A 2,500 rpm motor has to turn a sweeper's roller brush at a little over 400 rpm through a ribbed belt with four ribs of section PJ, and the pulley at the brush end is 132 mm across. The small pulley sits on the motor's 10 mm shaft, which has a 0.5 mm deep flat from 6 mm to its end at 32 mm, all measured from the motor's face; the belt runs centred at 25.5 mm, and the plate that holds the motor reaches to 5 mm. Torque is 0.38 N m in steady running and 0.7 at peak, fine dust is always about, and the yearly need is 20.

132 / 6 = 22 mm, and 22 is still above the 20 mm that a PJ belt accepts as its smallest pulley. The belt's cords run about 1.2 mm outside both rims, so the true ratio is 134.4 / 24.4 = 5.5, and the brush turns at 454 rpm, still a little over 400. The belt pulls with 0.38 / 0.0122 = 31 N.

The rim is 13 mm wide for four ribs at 2.34 mm pitch. Below the 2.3 mm grooves only 3.7 mm of metal is left over the bore, and the belt covers it, so a set screw cannot go there. A hub, 24 mm across and 12 long, stands on the motor's side and gives an M4 set screw 7 mm of depth. The screw meets the shaft's flat 13 mm from the motor's face, and the hub ends 2 mm clear of the plate.

Grooves and reamed bore are turned from aluminium bar in one chucking, so they run true to each other. The pulley is then tapped.

The model, in CadQuery:

```python
"""Motor pulley. The origin is on its axis at the belt's middle, 25.5 from the motor's face, and Z points away from the motor.

BELT_Y, RIM_AT and SET_SCREW_Y count from the sweeper's middle plane, where the motor's face is at 260.
"""

import math
import cadquery as cq

LEAD_IN = 0.5
BROOM_MOTOR_SHAFT = 10
BELT_Y = 285.5
RIM_W = 13
RIBS = 4
RIB_PITCH = 2.34
RIB_DEPTH = 2.3
RIB_TIP = 0.4
RIB_ANGLE = 40
RIB_AT = [RIB_PITCH * (k - (RIBS - 1) / 2) for k in range(RIBS)]
PINION_D, PINION_HUB, PINION_HUB_L = 22, 24, 12
RIM_AT = BELT_Y - RIM_W / 2
SET_SCREW_Y = RIM_AT - PINION_HUB_L / 2


def rib_sections(radius, depth=RIB_DEPTH):
    """The belt's ribs in (radius, height), standing inward from a pulley's rim."""
    half = [RIB_TIP / 2 + (RIB_DEPTH - d) * math.tan(math.radians(RIB_ANGLE / 2)) for d in (0, depth)]
    sections = cq.Workplane("XZ")
    for z in RIB_AT:
        sections = sections.polyline(
            [(radius, z - half[0]), (radius, z + half[0]), (radius - depth, z + half[1]), (radius - depth, z - half[1])]
        ).close()
    return sections


heel = -RIM_W / 2 - PINION_HUB_L
pulley = (
    cq.Workplane("XY", origin=(0, 0, heel))
    .circle(PINION_HUB / 2)
    .extrude(PINION_HUB_L)
    .faces(">Z")
    .workplane()
    .circle(PINION_D / 2)
    .extrude(RIM_W)
    .faces(">Z")
    .workplane()
    .hole(BROOM_MOTOR_SHAFT)
)
pulley = pulley.faces("<Z").edges().chamfer(LEAD_IN)
pulley = pulley.faces(">Z").edges(cq.selectors.RadiusNthSelector(-1)).chamfer(LEAD_IN)

ribs = rib_sections(PINION_D / 2).revolve(360, (0, 0, 0), (0, 1, 0))
set_screw = cq.Workplane("YZ", origin=(0, 0, SET_SCREW_Y - BELT_Y)).circle(4 / 2).extrude(PINION_HUB / 2)

result = pulley.cut(ribs).cut(set_screw)
```
